The boom of a truck-mounted hedge trimmer swings up and down on one pin at the top of its column. Design that pin.

- Datum: the column's middle plane.
- The column holds the pin in two 40 mm bores, each from 80 to 135 from the datum. Their outer faces are flat.
- The boom turns on two bronze bushes, bore 40, each from 27 to 78 from the datum. It swings 22 degrees each way, slowly.
- The lift ram can load the joint with 37 kN. Slewing against an obstacle adds a couple of 2.5 kN m across the two bushes.
- The pin must not turn in the column or work its way out. One support has an 8 mm hole across it, 120 from the datum.
- The welded column may be a few tenths too wide.
- Outdoors, greased through a nipple in the boom, between the two bushes; depots must be able to replace it with hand tools.
- 60 a year.

Bending decides this pin. From the middle of a bush to the middle of its support is 55 mm. Half of 37 kN on that lever gives 1.0 kN m, or 163 MPa on a 39.9 shank. The slewing couple puts 11.6 kN on each support and adds 103 MPa. The sum, 266, stays under the roughly 300 MPa yield of normalised C45.

It is turned from bar. A 49 mm head, 8 thick, stops one end, and an M24 thread takes a nut at the other, on a washer 50 across and 10 thick. Without it the nut's flat face, at most 36 across, would bear on the pin alone, inside the 40 mm bore, and draw nothing in. The shoulder stands 269.8 from the head, 0.2 short of the column's 270. The nut therefore draws the supports in by 0.2 until its washer seats on the shoulder, so it can't squeeze the fork onto the boom.

An 8 mm cross hole, 15 from the head's underside, lines up with the hole in the support, so a pin there stops rotation. Two 5 mm holes in the head take a pin spanner.

CAD program (CadQuery, mm):

```python
"""Boom pin. z runs from the head's underside, 135 from the column's middle plane, toward the thread."""

import math
import cadquery as cq

COARSE = {4: 0.7, 5: 0.8, 6: 1, 8: 1.25, 10: 1.5, 12: 1.75, 16: 2, 20: 2.5, 24: 3}
PIN_PLAY = 0.1
PIN_NIP = 0.2  # a pin's nut draws the fork in this far, then its washer seats on the shoulder
SPANNER_PIN, SPANNER_DEPTH = 5, 4  # holes for a pin spanner
PIVOT_PIN = 40
CHEEK_T = 25
CHEEK_Y = 80
PIVOT_BOSS_D, PIVOT_BOSS_L = 75, 30
PIVOT_CROSS_PIN = (8, 70)
PIN_HEAD_T = 4
PIN_SPANNER_IN = 9


def blind_hole(d, depth, start):
    """A drilled hole with its 118 degree point."""
    tip = d / 2 / math.tan(math.radians(59))
    return (
        cq.Workplane("XZ")
        .polyline([(0, 0), (d / 2, 0), (d / 2, depth), (0, depth + tip)])
        .close()
        .revolve(360, (0, 0, 0), (0, 1, 0))
        .translate(start)
    )


def make_pin(d, span, thread, tail, head_t=PIN_HEAD_T):
    shoulder, end = span - PIN_NIP, span + tail
    shank, head = (d - PIN_PLAY) / 2, (d + 9) / 2
    lead = 0.7 * COARSE[thread]
    pin = (
        cq.Workplane("XZ")
        .moveTo(0, -head_t)
        .lineTo(head - 1, -head_t)
        .lineTo(head, -head_t + 1)
        .lineTo(head, 0)
        .lineTo(shank, 0)
        .lineTo(shank, shoulder - 1)
        .lineTo(shank - 1, shoulder)
        .lineTo(thread / 2, shoulder)
        .lineTo(thread / 2, end - lead)
        .lineTo(thread / 2 - lead, end)
        .lineTo(0, end)
        .close()
        .revolve(360, (0, 0, 0), (0, 1, 0))
    )
    x = (d - PIN_SPANNER_IN) / 2
    for side in (1, -1):
        pin = pin.cut(blind_hole(SPANNER_PIN, SPANNER_DEPTH, (side * x, 0, -head_t)))
    return pin


BOOM_PIN = (PIVOT_PIN, 2 * (CHEEK_Y + CHEEK_T + PIVOT_BOSS_L), 24, 42)
piece = make_pin(*BOOM_PIN, 2 * PIN_HEAD_T)
d = PIVOT_CROSS_PIN[0]
z = PIVOT_BOSS_L / 2

cross_hole = cq.Workplane("YZ").center(0, z).circle(d / 2).extrude(PIVOT_BOSS_D, both=True)

result = piece.cut(cross_hole)
```
